This wall closes the front of a robot's sealed hull and holds the gearbox that swings its arm. Positions are (across, up) in mm, from the hull's centreline and the ground; across is positive toward the robot's right.

- Side walls: inner faces 240 apart. M4 screws come through each at heights 70 and 120.
- Floor seal at height 49, deck underside at 131. M4 screws enter from both at −64, 0 and 64 across.
- All these screws lie 4 mm behind the outer face.
- Gearbox, against the inner face: M6 threads at (−58, 83), (−58, 111), (36, 83) and (36, 111). It passes on 200 N m about a vertical axis.
- A spanner must reach an M8 nut on the side wall at +120, height 93, just behind this wall.
- A 72 × 68 cover closes that access, centred on (84, 87), with M3 screws on 56 × 52.
- Rain and hosing, IP65; low mass.
- 150 a year.

The wall has to take screws in all four edges, stay tight and weigh little. I use 8 mm aluminium 6061-T6, which leaves 2 mm on each side of an M4 thread in the edge. The blank, 240 × 82 mm, is laser-cut with its 44 × 40 mm access opening, then pocketed and tapped.

The gearbox's two columns of screws are 94 mm apart, so 200 N m puts 200 / 0.094 = 2.1 kN on a column, or about 1.1 kN on each M6. The wall keeps its full thickness round them.

Elsewhere two pockets, 6 mm deep, leave a 2 mm skin. They are cut from the inside, so the outer face stays plain. They run from height 63 to 118. The edge holes, with their tap drill's room, end at about 60 and 121, so 3 mm of metal keeps each one blind and no water can follow its thread into the hull. The gearbox's four M6 holes and the cover's four M3 threads do go right through, so those screws are set in anaerobic sealant, as are the cover and the wall's joints with sides and deck.

The model, in CadQuery:

```python
"""Hull front: x across toward the robot's right, y up from the ground, z inward from the outer face."""

import cadquery as cq

POCKET_FLOOR = 2
HULL_HALF = 128
WALL_T = 8
FLOOR_Z = 45
FLOOR_T = 3
DECK_UNDER = 131
GASKET_GAP = 1
FLOOR_TOP = FLOOR_Z + FLOOR_T
INSIDE_HALF = HULL_HALF - WALL_T
WALL_FOOT = FLOOR_TOP + GASKET_GAP
RIM_Y = (-64, 0, 64)
CORNER_Z = (70, 120)
WALL_POCKET_Z = (63, 118)
FRONT_POCKETS = [(-104, -70), (-46, 24)]
HATCH_AT = (84, 87)
HATCH_SCREWS = [(x, y) for x in (-28, 28) for y in (-26, 26)]
HUB_TOP = 40
TURNTABLE_Z = 137
TURRET_GEAR_Z = TURNTABLE_Z - HUB_TOP
TURRET_SCREWS = [(y, z) for y in (-58, 36) for z in (-14, 14)]
PITCH = {2: 0.4, 3: 0.5, 4: 0.7, 5: 0.8, 6: 1, 8: 1.25}
CLEAR = {2: 2.4, 3: 3.4, 4: 4.5, 5: 5.5, 6: 6.6, 8: 9}
PY = (0, 1, 0)
NY = (0, -1, 0)


def rounded(x0, x1, y0, y1, r, z0, z1):
    return (
        cq.Workplane("XY", origin=((x0 + x1) / 2, (y0 + y1) / 2, z0))
        .rect(x1 - x0, y1 - y0)
        .extrude(z1 - z0)
        .edges("|Z")
        .fillet(r)
    )


def drill(body, spot, way, d, depth):
    return body.cut(cq.Workplane(cq.Plane(spot, normal=way)).circle(d / 2).extrude(depth))


def tap(body, spots, way, m, depth):
    """A blind thread, with the tap drill's room under it."""
    for spot in spots:
        body = drill(body, spot, way, m, depth)
        body = drill(body, spot, way, m - PITCH[m], depth + 2 * PITCH[m])
    return body


def wall(x0, x1, rim):
    """A hull wall lying flat, y up, with its edges tapped for floor and deck."""
    body = cq.Workplane("XY", origin=(x0, WALL_FOOT, 0)).box(
        x1 - x0, DECK_UNDER - WALL_FOOT, WALL_T, centered=False
    )
    body = tap(body, [(x, DECK_UNDER, WALL_T / 2) for x in rim], NY, 4, 8.5)
    return tap(body, [(x, WALL_FOOT, WALL_T / 2) for x in rim], PY, 4, 9.5)


def end_wall():
    body = wall(-INSIDE_HALF, INSIDE_HALF, RIM_Y)
    for side in (-1, 1):
        body = tap(body, [(side * INSIDE_HALF, y, WALL_T / 2) for y in CORNER_Z], (-side, 0, 0), 4, 9.5)
    return body


front = end_wall()
for pocket in FRONT_POCKETS:
    front = front.cut(rounded(*pocket, *WALL_POCKET_Z, 9, POCKET_FLOOR, WALL_T))

turret_holes = (
    cq.Workplane("XY", origin=(0, TURRET_GEAR_Z, 0))
    .pushPoints(TURRET_SCREWS)
    .circle(CLEAR[6] / 2)
    .extrude(WALL_T)
)
hatch_holes = (
    cq.Workplane("XY", origin=(*HATCH_AT, 0))
    .pushPoints(HATCH_SCREWS)
    .circle(3 / 2)
    .extrude(WALL_T)
)
# way to the M8 nut on the side wall
hatch = (
    cq.Workplane("XY", origin=(*HATCH_AT, 0))
    .rect(44, 40)
    .extrude(WALL_T)
    .edges("|Z")
    .fillet(6)
)

result = front.cut(turret_holes).cut(hatch_holes).cut(hatch)
```
